An instrument's control film has to be bonded down so that disinfectant can't creep under it, yet its keys must bend freely. Design the layer that bonds it.

From the middle of the window, x to the front and y across: the film is 165 × 261 with 1.5 mm corners. Its window opening is 90.6 × 158.6, and two 19 mm collars pass through at (−3, ±107). Twelve embossed keys, 16 mm square with 3.5 mm corners, lie at (±66, ±115.5), (−44, ±115.5), (±66, ±93.5) and (66, ±69.5). The surface below is level: a keypad laminate, and the housing round the window.

A key moves up to 0.4 mm under less than 5 N. Hold the film no more than 0.1 mm off the surface below, or the switches under it lose contact with the keys. We need 1,500 a year.

Double-sided polyester film, 0.05 mm thick, does this within half of the permitted height. It is cut on a steel-rule die, a cheap tool for a flat shape at this volume.

The outline and window opening match the film's, so the bond runs right to the edges that get wet. The collar holes are 19.8 mm, 0.4 mm clear all round.

Under each key I leave an opening 19 mm square, 1.5 mm larger than the key on every side. That free border lets the film bend outside the embossed shape; glue right up to the key would stiffen it. Neighbouring keys are 22 mm apart at the closest, so 3 mm of adhesive remains between openings, enough for the die to cut and for the layer to be handled. The openings' corners are rounded to 5 mm, which keeps the border even.

The model, in CadQuery:

```python
"""Overlay adhesive."""

import cadquery as cq

WINDOW, RIM = (87, 155), 1.5
KEYPAD, KEYPAD_R, KEYPAD_PLAY = (165, 261), 1.5, 0.3
ADHESIVE_T = 0.05
KEY = 16
KEY_R = 3.5
KEY_PITCH = 22
KEY_X, KEY_Y, THIRD_KEY_Y = 66, 115.5, 69.5
KEY_GROUPS = [[(x, s * y) for x, y in group] for group in (
    [(-KEY_X + KEY_PITCH, KEY_Y), (-KEY_X, KEY_Y), (-KEY_X, KEY_Y - KEY_PITCH)],
    [(KEY_X, KEY_Y), (KEY_X, KEY_Y - KEY_PITCH), (KEY_X, THIRD_KEY_Y)]) for s in (-1, 1)]
KEYS = [key for group in KEY_GROUPS for key in group]
KEY_MARGIN = 1.5  # film left free of adhesive round each key
KNOBS = [(-3, -107), (-3, 107)]
DAM_D = 19
DAM_PLAY = 0.4


def grown(size, margin):
    return size[0] + 2 * margin, size[1] + 2 * margin


def rounded_plates(size, radius, points=((0, 0),)):
    return (
        cq.Workplane("XY")
        .pushPoints(points)
        .rect(*size)
        .extrude(ADHESIVE_T)
        .edges("|Z")
        .fillet(radius)
    )


def outer_layer():
    """The outline of the overlay and its adhesive: they reach the rim round the window."""
    window = rounded_plates(grown(WINDOW, RIM + KEYPAD_PLAY), RIM + 0.3 + KEYPAD_PLAY)
    knobs = cq.Workplane("XY").pushPoints(KNOBS).circle(DAM_D / 2 + DAM_PLAY).extrude(ADHESIVE_T)
    return rounded_plates(KEYPAD, KEYPAD_R).cut(window).cut(knobs)


keys = rounded_plates(grown((KEY, KEY), KEY_MARGIN), KEY_R + KEY_MARGIN, KEYS)
adhesive = outer_layer().cut(keys)

result = adhesive
```
